- Turning body of a palletizing robot, in dust and washdown; 1,000 a year.
- Datum: waist axis, x forward, y left, heights from the robot's underside.
- Waist reducer below: face at 285, pilot 330, sixteen M16 on 384.
- Inside, in oil: 317.5 gear at heights 374 to 396, round a fixed 90 cable tube.
- Waist motor: axis 200 out at 122°, face at 433, spigot 130, four M12 on 200.
- Arm drives: line at x 260, height 742.5; faces at y ±250, pilots 280, sixteen M12 on 304. The right one needs 0.3 of float. Peak 6,490 N m each.
- Arms need 380 between the sides; stops may reach in to y ±125.
- End buffers strike 175 from that line, at y ±154, with 108 kN. Their noses then point at 150.5° and 276.5° (left), 144.5° and 285.5° (right), from forward upwards; contact is 75 off the nose's middle.
- Levelling pin: x -12, height 869, face y -275, bore 30, M12.
- Stop pin: 45, x 285, free below 344.

The frame has to hold two drives in line above a sealed gear room and take hard blows at its stops. One cored casting in ductile iron does this without welds in the load path, and 1,000 a year carry the pattern.

Two solid cheeks, 58 mm thick, stand on a deck over the gear room. A curved heel of 20 mm radius leads each cheek's back edge into the deck, where the arm's moment turns the corner. Windows low in the cheeks let cables out.

The gear room's roof is 20 mm thick, and the two M8 holes for the cable bundle's clamp, at x 135 and y ±85, are drilled 21.75 mm deep. They would break through a plain roof by 1.75 mm, and let oil out and wash water in. So the roof has a boss under each hole, 26 mm wide and down to height 400 like those under the waist motor's screws; this leaves 9 mm of iron below the drill's point and 4 mm of air above the gear.

Each cheek has two lugs inside, buttressed along its edge, because 108 kN at 175 mm makes 18.9 kN m. They reach in to 125 mm from the middle, as far as the arms allow.

The right pilot is milled to 280.6 and the left to 280, which gives the right drive its float. The stop pin gets a socket 70 mm deep, so it bends below the casting instead of tearing out. Reducer, motor and pin faces carry 3 mm of stock for milling.

The part in build123d (millimetres):

```python
"""Frame."""

import math
from collections import namedtuple
from functools import cache
from types import SimpleNamespace
from build123d import *

SHOULDER = (260, 742.5)  # ahead of the waist axis, above the base's underside
LINK = 300
REAR_LINK_ANGLE = 155
RANGES = {1: (-165, 165), 2: (-40, 85), 3: (-20, 120), 4: (-300, 300)}
ZEROS = {2: 90, 3: 180}  # where lower arm and crank point in the side view when their axes stand at zero
DRAFT = 1.5
STOCK = 3  # on cast faces that are machined
LEAD_IN = 0.8
FIXTURE_HOLE = 8  # for the screws that hold a casting on the fixture plate
PILOT_PLAY = 0.12  # a spigot in a milled recess
SPIGOT_PLAY = 0.04  # a motor's turned spigots, h7 in H7
GAUGE_PIN = 12  # the calibration seats, in which a ground pin finds the zero of an axis
PITCH = {3: 0.5, 4: 0.7, 5: 0.8, 6: 1, 8: 1.25, 10: 1.5, 12: 1.75, 16: 2, 20: 2.5, 24: 3}
CLEAR = {3: 3.4, 4: 4.5, 5: 5.5, 6: 6.6, 8: 9, 10: 11, 12: 13.5, 16: 17.5}
CORD, CORD_GROOVE = 3, (3.8, 2.3)  # O-rings, ISO 3601 face grooves
Size = namedtuple("Size", "d D w")
LINK_BEARING = Size(30, 55, 17)
TUBE_SEAL = Size(90, 110, 12)


def polar(r, angle, at=(0, 0)):
    return (at[0] + r * math.cos(math.radians(angle)), at[1] + r * math.sin(math.radians(angle)))


def swung(p, angle, at=(0, 0)):
    return polar(p[1], angle + 90, polar(p[0], angle, at))


def circle_of(d, count, first=0, at=(0, 0)):
    return [polar(d / 2, first + 360 * k / count, at) for k in range(count)]


def four(x, y, at=(0, 0)):
    return [(at[0] + i * x, at[1] + j * y) for i, j in ((1, 1), (-1, 1), (-1, -1), (1, -1))]


def quartered(points):
    """The points, and the same turned by 90, 180 and 270 degrees."""
    return [(c * x - s * y, s * x + c * y, *rest) for c, s in ((1, 0), (0, 1), (-1, 0), (0, -1)) for x, y, *rest in points]


def corners(points):
    """Wheels for the corners (x, y, radius) of an anticlockwise polygon."""
    wheels = []
    for before, (x, y, r), after in zip(points[-1:] + points, points, points[1:] + points[:1]):
        a, b = ((Vector(*p[:2]) - Vector(x, y)).normalized() for p in (before, after))
        centre = Vector(x, y) + (a + b) * (r / abs(a.cross(b).Z))
        wheels.append((centre.X, centre.Y, math.copysign(r, -a.cross(b).Z)))
    return wheels


def oblong(x0, x1, y0, y1, r):
    return corners([(x0, y0, r), (x1, y0, r), (x1, y1, r), (x0, y1, r)])


def belt(wheels, inset=0.0, z=0.0):
    """Lines and arcs anticlockwise round wheels (x, y, radius); a negative radius is a hollow."""
    wheels, runs, edges = [(Vector(x, y, z), r - inset) for x, y, r in wheels], [], []
    for (a, ra), (b, rb) in zip(wheels, wheels[1:] + wheels[:1]):
        turn = math.atan2((b - a).Y, (b - a).X) - math.acos((ra - rb) / (b - a).length)
        out = Vector(math.cos(turn), math.sin(turn))
        runs.append((a + out * ra, b + out * rb))
    for (p, q), (following, _) in zip(runs, runs[1:] + runs[:1]):
        edges.append(Edge.make_line(p, q))
        if (following - q).length > 1e-6:
            edges.append(Edge.make_tangent_arc(q, q - p, following))
    return Wire(edges)


def taper(height, draft=DRAFT):
    return abs(height) * math.tan(math.radians(draft))


def soften(solid, levels, radius):
    """Rounds the rims that lie at these heights."""
    rims = [e for e in solid.edges() if any(all(abs((e @ t).Z - z) < 1e-4 for t in (0, 0.5)) for z in levels)]
    return solid.fillet(radius, rims) if radius else solid


def slab(wheels, z0, z1, edge=0, parting=None, draft=DRAFT):
    """A cast plate that is widest at its parting (z0 if none is given), with rounded far edges."""
    parting = z0 if parting is None else parting
    solid = Solid.make_loft([belt(wheels, taper(z - parting, draft), z) for z in sorted({z0, parting, z1})], ruled=True)
    return soften(solid, {z0, z1} - {parting}, edge)


def spun(points, at=(0, 0)):
    """A solid of revolution through (radius, z) or (radius, z, rounding), about an upright axis."""
    outline = belt(corners([(*p, 0)[:3] for p in points])) if any(len(p) > 2 for p in points) else Wire.make_polygon(points)
    return Pos(*at) * Rot(0, 0, 7) * Solid.revolve(Plane.XZ * Face(outline), 360, Axis.Z)


def boss(at, d, z0, z1, edge=0, parting=None):
    parting = z0 if parting is None else parting
    levels = sorted({z0, parting, z1})
    return spun([(0, levels[0]), *[(d / 2 - taper(z - parting), z, edge * (z != parting)) for z in levels], (0, levels[-1])], at)


Cut = namedtuple("Cut", "kind name side level points d depth inner pitch frame", defaults=(STOCK, 0, None, None))
SIDES = {"+X": (1, 0, 0), "-X": (-1, 0, 0), "+Y": (0, 1, 0), "-Y": (0, -1, 0), "+Z": (0, 0, 1), "-Z": (0, 0, -1)}


def mouths(cut):
    """A plane at each mouth of the cut, its z toward the tool."""
    axis = "XYZ".index(cut.side[1])
    planes = [Plane((*p[:axis], cut.level, *p[axis:]), SIDES["+Y" if axis == 0 else "+X"], SIDES[cut.side]) for p in cut.points]
    return planes if cut.frame is None else [Plane(cut.frame * plane.location) for plane in planes]


def tap_drill(cut):
    """Pitch, drill and drilled depth of a tapped hole."""
    pitch = cut.pitch or PITCH[cut.d]
    return pitch, round(cut.d - pitch + 0.01, 1), cut.inner or cut.depth + 3 * pitch


def cutter(cut):
    r, inner, depth = (cut.d / 2 if cut.kind != "flat" else 0), cut.inner / 2, cut.depth
    point = math.tan(math.radians(31))
    mouth = [(r, -LEAD_IN), (r + LEAD_IN + 0.2, 0.2), (0, 0.2)]
    if cut.kind == "flat":
        return Solid.extrude(Face(belt(corners([(*p, inner) for p in four(cut.d[0] / 2, cut.d[1] / 2)]))), (0, 0, depth + 1))
    if cut.kind == "slot":
        return Solid.extrude(Face(belt([(0, r - inner, r), (0, inner - r, r)], z=-depth)), (0, 0, depth + 1))
    if cut.kind == "tap":
        _, drill, drilled = tap_drill(cut)
        core = [(drill / 2, -drilled), (drill / 2, -depth)] if drilled > depth else [(drill / 2, -depth)]
        return spun([(0, -drilled - drill / 2 * point), *core, (r, -depth), (r, 1), (0, 1)])
    return spun({
        "face": [(0, 0), (r, 0), (r, depth + 1), (0, depth + 1)],
        "spigot": [(inner, 0), (r, 0), (r, depth + 0.2), (inner - LEAD_IN - 0.2, depth + 0.2), (inner, depth - LEAD_IN)],
        "channel": [(inner, -depth), (r, -depth), (r, 1), (inner, 1)],
        "recess": [(0, -depth), (r, -depth), *(mouth if inner else [(r, 1), (0, 1)])],
        "bore": [(0, -depth), (r, -depth), *mouth],
        "line": [*[(x, -depth - z) for x, z in mouth[::-1]], *mouth],
        "groove": [(0, -depth), (r, -depth), (r, 0), (0, 0)],
    }.get(cut.kind, [(0, -depth - r * point), (r, -depth), (r, 1), (0, 1)]))


def machine(cuts):
    """Takes the cuts off the part that is being built."""
    for cut in cuts:
        tool = cutter(cut)
        add([plane.location * tool for plane in mouths(cut)], mode=Mode.SUBTRACT)


def fixture_holes(points, depth, *faces):
    return [Cut("drill", "fixture holes", side, level, points, FIXTURE_HOLE, depth) for side, level in faces]


MAIN = SimpleNamespace(
    name="Main", half=85, notch=58, circle=200, bolt=12, bolt_length=40, spigot=130, o_ring=136, tie=6, ties=quartered([(75, 34)]), tie_length=130, cover_screw=40,
    front=22, back=125, rim=185, length=225, cover_flat=41, cover_r=42, crown=12, wall=5, stator=145, rotor=100, winding=8, core=42,
    bearing=Size(35, 72, 17), rear_bearing=Size(25, 52, 15), seal=Size(35, 50, 7), end=(24, 40), key=(8, 7, 28), end_screw=10,
    room=134, brake=Size(20, 110, 36), brake_key=(6, 6, 25), brake_screw=(5, 50),
    shrink=0.22, stator_pin=(6, 16), grip=0.02, socket_x=14, socket=20, cable=13, phases=7, core_d=3)
BIG_GEAR = SimpleNamespace(
    name="Shoulder", motor=MAIN, ratio=159, carrier=240, length=124, case=280, case_from=14, flange=340, flange_z=(119, 131), case_to=131,
    circle=304, count=16, bolt=12, motor_z=184, sun=39, planet=76, face=18, out_bolt=16, out_seat=80,
    out_points=[polar(98, 120 * k + 60 + a) for k in range(3) for a in (-33, -11, 11, 33)])
WAIST = SimpleNamespace(
    ratio=35.6, carrier=290, seat=214, top=346, bore=112, case=330, flange=416, flange_z=(226, 285), head_z=258, case_top=340,
    screws=circle_of(384, 16, 11.25), base_screws=circle_of(236, 12, 15), gear_screws=circle_of(132, 6), hub=152)
MODULE = 2.5
PINION_TEETH = 35
GEAR_TEETH = 125
WAIST_MOTOR_ANGLE, WAIST_MOTOR_Z = 122, 433
WAIST_MOTOR = polar(MODULE * (PINION_TEETH + GEAR_TEETH) / 2, WAIST_MOTOR_ANGLE)
STOP_X, STOP_D, STOP_Z = 285, 45, (205, 344)
STOP_SOCKET, STOP_SCREW = 70, (8, 35)
Plug = namedtuple("Plug", "d pitch length head collar key")
PLUG = Plug(20, 1.5, 14, 26, 4, 10)
WAIST_O_RING = 345


def o_ring_groove(name, side, level, at, bore):
    outside = bore + 2 * CORD
    return Cut("channel", f"{name} O-ring", side, level, [at], outside, CORD_GROOVE[1], outside - 2 * CORD_GROOVE[0])


STUD_AT = (226, 0)
STUD_D = 28
CHEEK_IN, CHEEK_OUT, DECK, DECK_UNDER = 190, 250, (411, 430), 396
HORN = polar(LINK, REAR_LINK_ANGLE, SHOULDER)
CHEEK_FRONT = [(24, 418, 10), (364, 418, 10), (384, 565, 200), (436, 680, 200), (468, 892, 42), (320, 922, 200)]
NEAR_CHEEK = corners(CHEEK_FRONT + [(150, 922, 200), (-82, 908, 40), (24, 730, 220)])
FAR_CHEEK = corners(CHEEK_FRONT + [(96, 922, 30), (24, 700, 220)])
CHEEK_WINDOW = [(192, 484, 33), (298, 484, 33)]
CHEEK_HEEL = corners([(-8, 414, 5), (84, 414, 5), (84, 430, 5), (42, 466, 5), (26, 466, 5), (22, 432, 20), (-8, 428, 5)])  # blends the cheek's back into the deck
HEEL_IN, HEEL_OUT = CHEEK_IN - 30, CHEEK_OUT - 11
LIFTING_HOLE, BRACKET_HOLE = (426, 846, 38), (432, 810)
FRAME_RING = [(0, WAIST.flange_z[1] - STOCK), (238, WAIST.flange_z[1] - STOCK), (238, 350, 8), (197, 353, 6), (197, DECK[0], 3),
              (206, DECK[0], 3), (206, DECK[1], 5), (68, DECK[1], 3), (66, 443, 4), (0, 443)]
GEAR_ROOM = [(0, 250), (WAIST.case / 2 - STOCK, 250), (WAIST.case / 2 - STOCK, 300), (172, 310), (172, 345), (181, 356), (181, DECK[0] + 2, 3),
             (TUBE_SEAL.d / 2 + 3, DECK[0] + 2), (TUBE_SEAL.d / 2 + 3, 470), (0, 470)]
PINION_FLOOR = 366
STOP_BLOCK = (185, 372, -62, 62)
STOP_BLOCK_POCKET, STOP_BLOCK_WINDOW = (212, 344, 362, 386), (205, 255, 358, 391)
FRAME_PLUGS = [(-120, -80), (0, -120)]  # filler and vent
WAIST_MOTOR_SCREWS, SCREW_BOSS = circle_of(MAIN.circle, 4, 0, WAIST_MOTOR), (26, 400)  # bosses keep their holes, and the bundle clamp's, out of the oil
HARNESS_CLAMP = SimpleNamespace(x=250, z=DECK[1] + 3, size=(20, 90, 30), level=14, screws=(-36, 36))
BUNDLE_Z = CHEEK_WINDOW[0][1]
BUNDLE_CLAMP = SimpleNamespace(x=135, size=(30, 190, 65), level=BUNDLE_Z - HARNESS_CLAMP.z, screws=(-85, 85))  # ends the waist's twist in all ten lines
PIN_SHANK, PIN_SCREW = 15, (12, 90)
CHEEK_FLOAT = 0.6  # the near reducer finds its place on the crank's bearing before its screws are tightened
NOSE = SimpleNamespace(r=(147, 210), half=27, z=(84, 186), root=85, web=120, free=0.5, angles={2: 146, 3: 85})
END_BUFFER = SimpleNamespace(d=63, length=50, r=175, z=154, stud=(10, 15))
NOSE_FLANK = NOSE.half - taper(END_BUFFER.z - NOSE.z[0])
LUG_FACE, LUG_Z, BUTTRESS_Z = NOSE_FLANK + END_BUFFER.length, 125, 141  # the reducers' discs pass the buttresses when the arm is hoisted in
END_LUG = [(128, LUG_FACE), (202, LUG_FACE), (202, 130), (108, 130)]
BUTTRESS = [(124, 82), (198, 82), (198, 215), (40, 215), (62, 136)]
LOWER_ROD_SEAT = CHEEK_OUT + 25  # so far out that the rod passes over the shoulder flange in an overrun
SHOULDER_GAUGES = {2: polar(190, NOSE.angles[2]), 3: (200, 45)}  # on lower arm and crank; at zero they face their seats in the far cheek


def pin_seat(name, side, level, at, through=0):
    """The seat and the tapped hole for a levelling pin; through: the boss's thickness, if the hole comes out."""
    floor, left = level - (PIN_SHANK + 1) * sum(SIDES[side]), through - PIN_SHANK - 1
    return [Cut("bore", f"{name} pin seat", side, level, [at], LINK_BEARING.d, PIN_SHANK + 1),
            Cut("tap", f"{name} pin screw", side, floor, [at], PIN_SCREW[0], *((left + 4, left + 7) if through else (27,)))]


FRAME_FIXTURE = fixture_holes([polar(225, angle) for angle in (165, 235)], 76, ("-Z", WAIST.flange_z[1] - STOCK)) + fixture_holes([(300, -130), (300, 130)], 40, ("-Z", DECK_UNDER))
FRAME_JIG = [Cut("tap", "harness clamp", "+Z", HARNESS_CLAMP.z, [(HARNESS_CLAMP.x, y) for y in HARNESS_CLAMP.screws], 6, 13),
             Cut("tap", "bundle clamp", "+Z", HARNESS_CLAMP.z, [(BUNDLE_CLAMP.x, y) for y in BUNDLE_CLAMP.screws], 8, 18)]
STOP_SCREW_HOLE = Cut("drill", "stop pin screw", "+Z", HARNESS_CLAMP.z, [(STOP_X, 0)], CLEAR[STOP_SCREW[0]], HARNESS_CLAMP.z - STOP_Z[1] - STOP_SOCKET + 1)
WAIST_GAUGE = polar(STUD_AT[0], 2 * math.degrees(math.asin((STUD_D + GAUGE_PIN) / 4 / STUD_AT[0])))  # at zero its pin touches the base's stud
FRAME_HOLES = [STOP_SCREW_HOLE, Cut("tap", "bracket hole", "-Y", 2 - CHEEK_OUT, [BRACKET_HOLE], 6, 12),
               Cut("ream", "calibration seat", "-Z", WAIST.flange_z[1] - STOCK, [WAIST_GAUGE], GAUGE_PIN, 24),
               Cut("ream", "calibration seats", "+Y", CHEEK_OUT - 2, [swung(at, ZEROS[axis], SHOULDER) for axis, at in SHOULDER_GAUGES.items()], GAUGE_PIN, CHEEK_OUT - CHEEK_IN)]
FRAME_CUTS = [
    Cut("face", "reducer face", "-Z", WAIST.flange_z[1], [(0, 0)], WAIST.flange + 8, STOCK, 320),
    Cut("recess", "reducer pilot", "-Z", WAIST.flange_z[1], [(0, 0)], WAIST.case, 22, WAIST.case - 2 * STOCK),
    Cut("tap", "reducer screws", "-Z", WAIST.flange_z[1], WAIST.screws, 16, 32),
    o_ring_groove("reducer", "-Z", WAIST.flange_z[1], (0, 0), WAIST_O_RING),
    Cut("recess", "tube seal seat", "-Z", DECK[0] + 2, [(0, 0)], TUBE_SEAL.D, TUBE_SEAL.w, TUBE_SEAL.d + 6),
    Cut("face", "stop pin seat", "-Z", STOP_Z[1], [(STOP_X, 0)], 56),
    Cut("bore", "stop pin socket", "-Z", STOP_Z[1], [(STOP_X, 0)], STOP_D, STOP_SOCKET, STOP_D - 2 * STOCK),
    Cut("face", "waist motor seat", "+Z", WAIST_MOTOR_Z, [WAIST_MOTOR], 232, STOCK, 120),
    Cut("recess", "waist motor pilot", "+Z", WAIST_MOTOR_Z, [WAIST_MOTOR], MAIN.spigot - SPIGOT_PLAY + PILOT_PLAY, 8, MAIN.spigot - 2 * STOCK),
    o_ring_groove("waist motor", "+Z", WAIST_MOTOR_Z, WAIST_MOTOR, MAIN.o_ring),
    Cut("tap", "waist motor screws", "+Z", WAIST_MOTOR_Z, WAIST_MOTOR_SCREWS, MAIN.bolt, 21),
    Cut("recess", "oil plug seat", "+Z", DECK[1], FRAME_PLUGS, 30, 2),
    Cut("tap", "oil plug", "+Z", DECK[1] - 2, FRAME_PLUGS, PLUG.d, 19, 22, PLUG.pitch),
    Cut("face", "horn", "-Y", -LOWER_ROD_SEAT, [HORN], 78),
    *pin_seat("horn", "-Y", -LOWER_ROD_SEAT, HORN),
    *[cut for side, y, play in (("-Y", -CHEEK_OUT, CHEEK_FLOAT), ("+Y", CHEEK_OUT, 0)) for cut in (
        Cut("face", "shoulder face", side, y, [SHOULDER], BIG_GEAR.flange + 2, STOCK, 270),
        Cut("recess", "shoulder pilot", side, y, [SHOULDER], BIG_GEAR.case + play, CHEEK_OUT - CHEEK_IN + 1, BIG_GEAR.case - 2 * STOCK),
        Cut("tap", "shoulder screws", side, y, circle_of(BIG_GEAR.circle, BIG_GEAR.count, 11.25, SHOULDER), BIG_GEAR.bolt, 27))],
]


def end_lugs(axis, outline, way):
    """The two lugs that end the travel of a shoulder axis, each with a buttress along the cheek's edge."""
    within = slab([(x, y, r + 3) for x, y, r in outline], way * (CHEEK_IN + 12), way * (LUG_Z - 2))
    for end, past in zip(RANGES[axis], (1, -1)):
        turn = Pos(*SHOULDER) * Rot(0, 0, ZEROS[axis] + NOSE.angles[axis] - end + past * NOSE.free)
        for points, top in ((END_LUG, LUG_Z), (BUTTRESS, BUTTRESS_Z)):
            root = [(x, past * (y - taper(CHEEK_IN + 10 - END_BUFFER.z)), 3) for x, y in points[::past]]
            yield turn * slab(corners(root), way * (CHEEK_IN + 10), way * top, 1) & within


def cheek(outline, way):
    """A cheek with its seat for the reducer, in the side view; way is 1 toward the viewer."""
    with BuildPart() as side:
        add(slab(outline, way * CHEEK_IN, way * (CHEEK_OUT - 2), 7, way * (CHEEK_IN + 12)))
        add(boss(SHOULDER, BIG_GEAR.flange - 2, way * (CHEEK_OUT - 14), way * (CHEEK_OUT + STOCK)))
        add(slab(CHEEK_WINDOW, way * CHEEK_OUT, way * (CHEEK_IN - 2)), mode=Mode.SUBTRACT)
        fillet(side.edges(Select.NEW), 4)
        add(slab(CHEEK_HEEL, way * HEEL_IN, way * HEEL_OUT, 2, way * (CHEEK_IN + 12)))
        add(list(end_lugs(3 if way > 0 else 2, outline, way)))
        add(boss(SHOULDER, BIG_GEAR.case - 2 * STOCK + 2, way * (CHEEK_OUT + 5), way * (CHEEK_IN - 2)), mode=Mode.SUBTRACT)
        add(boss(LIFTING_HOLE[:2], LIFTING_HOLE[2], way * CHEEK_OUT, way * (CHEEK_IN - 2)), mode=Mode.SUBTRACT)
    return Plane.XZ * side.part


@cache
def frame_skin():
    pad = Pos(*WAIST_MOTOR) * Rot(0, 0, 45)
    with BuildPart() as frame:
        add(spun(FRAME_RING))
        add(slab(oblong(40, 361, 4 - CHEEK_OUT, CHEEK_OUT - 4, 34), DECK[1] + 3, DECK_UNDER, 5, draft=32))
        add([cheek(NEAR_CHEEK, 1), cheek(FAR_CHEEK, -1)])
        add(Plane.XZ * boss(HORN, 74, CHEEK_OUT - 14, LOWER_ROD_SEAT + STOCK))
        add(pad * slab(oblong(-100, 100, -100, 100, 22), 352, DECK[1] - 2, 6, 362))
        add(pad * slab(oblong(-MAIN.half - 1, MAIN.half + 1, -MAIN.half - 1, MAIN.half + 1, 18), DECK[1] - 6, WAIST_MOTOR_Z + STOCK))
        add(slab(oblong(*STOP_BLOCK, 20), 402, STOP_Z[1] - STOCK, 6, draft=6))
        add(boss((STOP_X, 0), STOP_D - 4, STOP_Z[1] - STOCK - 1, STOP_Z[1] + STOP_SOCKET - 2, 3), mode=Mode.SUBTRACT)
        add(Plane.XZ * slab(oblong(*STOP_BLOCK_WINDOW, 8), -70, 70, 0, 0, -DRAFT), mode=Mode.SUBTRACT)
        for way in (1, -1):
            add(Plane.XZ * slab(oblong(*STOP_BLOCK_POCKET, 6), way * 70, way * 36), mode=Mode.SUBTRACT)
            root = [(way * (CHEEK_IN + 8), DECK[1] - 2), (way * (CHEEK_IN + 8), DECK[1] + 26), (way * (CHEEK_IN - 20), DECK[1] - 2)]
            extrude(Plane.YZ.offset(70) * Face(Wire.make_polygon(root)), 275, dir=(1, 0, 0))
    return frame.part


def frame_cores():
    r = MAIN.spigot / 2 - STOCK
    screws = WAIST_MOTOR_SCREWS + [(BUNDLE_CLAMP.x, y) for y in BUNDLE_CLAMP.screws]
    bosses = [boss(at, SCREW_BOSS[0], DECK[0] + 4, SCREW_BOSS[1], 3) for at in screws]
    return [spun(GEAR_ROOM) + spun([(0, PINION_FLOOR), (r, PINION_FLOOR, 6), (r, 470), (0, 470)], WAIST_MOTOR) - bosses]


skin = frame_skin()
cores = frame_cores()
cuts = FRAME_FIXTURE + FRAME_JIG + FRAME_CUTS + FRAME_HOLES

with BuildPart() as part:
    add(skin)
    for core in cores:
        add(core, mode=Mode.SUBTRACT)
    machine(cuts)

result = part.part
```
